A small camera head tilts by hand under a toy aircraft's nose, and this part hangs it there. Origin on the tilt axis: x along it, y rearward, z up; sizes in mm.

- Deck underside at z = 17.4, with 1.6 holes for 1.4 x 5 screws at x = ±7.4, y = 8.6. The body's bow is at y = 11.2.
- Head: 18.8 wide, back rounded to radius 7.25. It has a 4.2 hole in each side, open from x = 7.8 outward, and closes round whatever enters.
- An O-ring 4 x 1 on each side must be squeezed to about 0.8 for friction.
- Level stop: a lug with its rear face at y = 0, z up to 9.0, 6 wide. Looking down: two lugs with tops at z = 7.7, y = 2.5 to 6.7, x = ±3.5 to ±4.9.
- A 6 wide ribbon leaves the head rearward, below z = 7.
- Side push on the head: 15 N.
- 200,000 a year.

The side push decides the structure. At the deck it makes 15 x 17.4 = 261 N mm, or about 18 N of pull on one screw, and it tries to spread the cheeks until a pin leaves the head. The pins are 4 mm across and enter by 1.5 mm. Two loose arms would flex too easily, so two arches, 1.5 thick, and a 1.3 mm bridge join the cheeks into a box up to the deck.

The cheeks' inner faces stand 0.78 from the head, which squeezes the 1 mm rings by 22 %. The bridge also serves as both stops: its front edge at y = 0 meets the level lug, its underside at z = 7.7 the other two. Below it the space is open for the ribbon.

It is one injection moulding in ABS, drafted both ways from the tilt axis, where the mould parts. The cheeks are cored from below to keep the walls even.

The part in CadQuery (millimetres):

```python
"""Camera bracket. The origin is on the tilt axis."""

from math import radians, tan
import cadquery as cq

WALL = 1.0
DRAFT = 0.6
SMALL_PILOT = 1.1
SMALL_BOSS = 3.2
SHELL_SCREW_L = 5
CAMERA_AXIS = (0, -48.5, 16)
DECK_Z = 34.4
BOW_Y = -37.3
HEAD_W = 18.8
TRUNNION_D = 4
TRUNNION_X = 7.9
TILT_RING_GAP = 0.78
CHEEK_D, CHEEK_X, CHEEK_BOSS_D, CHEEK_BOSS_X, CHEEK_EDGE_R, YOKE_H = 12.6, (HEAD_W / 2 + TILT_RING_GAP, 14.5), 7.4, 15.9, 1.8, 10
BRIDGE_X, BRIDGE_Y, BRIDGE_Z, BRIDGE_T, COLUMN_AT = 5.3, 3.2, 7.7, 1.3, (7.4, 8.6)  # from the tilt axis
ARCH_T = 1.5
ARCH_HAUNCH = 0.7


def whole(half):
    """The corners of a symmetric outline, from those on its +x side."""
    return [*half, *[(-x, y) for x, y in reversed(half)]]


def pad(x0, x1, y0, y1, z0, z1, angle=0, r=0):
    """A block from z0 up to z1; it narrows on the way by the draft angle."""
    plan = cq.Sketch().rect(x1 - x0, y1 - y0)
    if r:
        plan = plan.vertices().fillet(r).reset()
    return (
        cq.Workplane("XY", origin=((x0 + x1) / 2, (y0 + y1) / 2, z0))
        .placeSketch(plan)
        .extrude(z1 - z0, taper=angle)
    )


def along_y(section, y1):
    """A section in (x, z), extruded from the tilt axis to y1."""
    return cq.Workplane("XZ").polyline(section).close().extrude(-y1)


def turned(profile):
    """A profile in (radius, z), revolved about z."""
    return cq.Workplane("XZ").polyline(profile).close().revolve(360, (0, 0, 0), (0, 1, 0))


def pilot(d, z0, z1):
    """The hole for a tapping screw, down from z0. It is drafted, and has its size halfway down."""
    mouth = 0.2
    slope = (z0 - z1) * tan(radians(DRAFT))
    r0, r1 = (d + slope) / 2, (d - slope) / 2
    return turned([(0, z0), (r0 + mouth, z0), (r0, z0 - mouth), (r1, z1), (0, z1)])


YOKE_END = BOW_Y - CAMERA_AXIS[1] - 0.15
COLUMN_TOP = DECK_Z - WALL - CAMERA_AXIS[2]

# cheek
cheek = (
    cq.Workplane("YZ", origin=(CHEEK_X[0] - 1, 0, 0))
    .circle(CHEEK_D / 2)
    .extrude(CHEEK_X[1] - CHEEK_X[0] + 1)
    .faces(">X").edges().fillet(CHEEK_EDGE_R)
)
cheek_boss = (
    cq.Workplane("YZ", origin=(CHEEK_X[1], 0, 0))
    .circle(CHEEK_BOSS_D / 2)
    .extrude(CHEEK_BOSS_X + 0.05 - CHEEK_X[1])
    .faces(">X").edges().chamfer(0.45)
)
yoke = pad(CHEEK_X[0] - 1, CHEEK_X[1] - 0.4, 0, YOKE_END + 1, 0, YOKE_H / 2, DRAFT).mirror("XY", union=True)

# draft both ways from the axis
envelope = (
    pad(CHEEK_X[0], CHEEK_X[1] - 0.02, -8, YOKE_END, 0, 7, DRAFT)
    .union(pad(CHEEK_X[0], CHEEK_BOSS_X, -CHEEK_BOSS_D / 2 - 0.2, YOKE_END, 0, 7, DRAFT))
    .mirror("XY", union=True)
)

# the cheek is cored out from below
cheek_pocket = pad(
    CHEEK_X[0] + 1.2, CHEEK_X[1] - 1.5, -CHEEK_D / 2 + 2.8, YOKE_END - 1.2,
    -CHEEK_D / 2 - 0.5, YOKE_H / 2 - 1.3, DRAFT, r=0.5,
)
trunnion = (
    cq.Workplane("YZ", origin=(TRUNNION_X, 0, 0))
    .circle(TRUNNION_D / 2)
    .extrude(CHEEK_X[0] + 0.5 - TRUNNION_X)
    .faces("<X").edges().chamfer(0.2)
)
cheeks = (
    cheek.union(cheek_boss)
    .union(yoke)
    .intersect(envelope)
    .cut(cheek_pocket)
    .union(trunnion)
    .mirror("YZ", union=True)
)

# a box of two arches and a bridge joins the cheeks
root, deck = YOKE_H / 2 - 0.5, BRIDGE_Z + BRIDGE_T
arch_y = YOKE_END - 0.1 - ARCH_T
arch_outline = whole([(CHEEK_X[1] - 0.5, root), (CHEEK_X[1] - 0.6, deck), (COLUMN_AT[0] + 2.4, COLUMN_TOP)])
bridge = (
    pad(-CHEEK_X[1] - 1, CHEEK_X[1] + 1, BRIDGE_Y, BRIDGE_Y + ARCH_T, root, COLUMN_TOP, DRAFT)
    .union(pad(-CHEEK_X[1] - 1, CHEEK_X[1] + 1, arch_y, arch_y + ARCH_T, root, COLUMN_TOP, DRAFT))
    .intersect(along_y(arch_outline, YOKE_END))
    .union(pad(-CHEEK_X[0] - ARCH_T, CHEEK_X[0] + ARCH_T, BRIDGE_Y, YOKE_END - 0.1, root, deck, DRAFT))
    .union(pad(-BRIDGE_X, BRIDGE_X, 0, BRIDGE_Y + 1, BRIDGE_Z, deck))
)

# the room between the cheeks, under the bridge and its haunches
side = CHEEK_X[0] + 0.2
room_outline = whole([(side, -CHEEK_D), (side, BRIDGE_Z - ARCH_HAUNCH - 0.2), (side - ARCH_HAUNCH - 0.2, BRIDGE_Z)])
bridge_room = pad(
    -side, side, BRIDGE_Y - 0.3, YOKE_END + 2, -CHEEK_D / 2 - 0.5, BRIDGE_Z, DRAFT
).intersect(along_y(room_outline, YOKE_END + 2))

# columns, with a web each between the arches
column_r = (SMALL_BOSS + 0.2) / 2
column_tip_r = column_r - (COLUMN_TOP - BRIDGE_Z) * tan(radians(DRAFT))
columns = (
    turned([(0, BRIDGE_Z), (column_r, BRIDGE_Z), (column_tip_r, COLUMN_TOP), (0, COLUMN_TOP)])
    .translate((*COLUMN_AT, 0))
    .union(pad(COLUMN_AT[0] - 0.65, COLUMN_AT[0] + 0.65, BRIDGE_Y + 0.3, YOKE_END - 0.3, deck, COLUMN_TOP, DRAFT))
    .mirror("YZ", union=True)
)
pilots = (
    pilot(SMALL_PILOT, COLUMN_TOP, COLUMN_TOP - SHELL_SCREW_L - 0.5)
    .translate((*COLUMN_AT, 0))
    .mirror("YZ", union=True)
)

result = cheeks.union(bridge).cut(bridge_room).union(columns).cut(pilots)
```
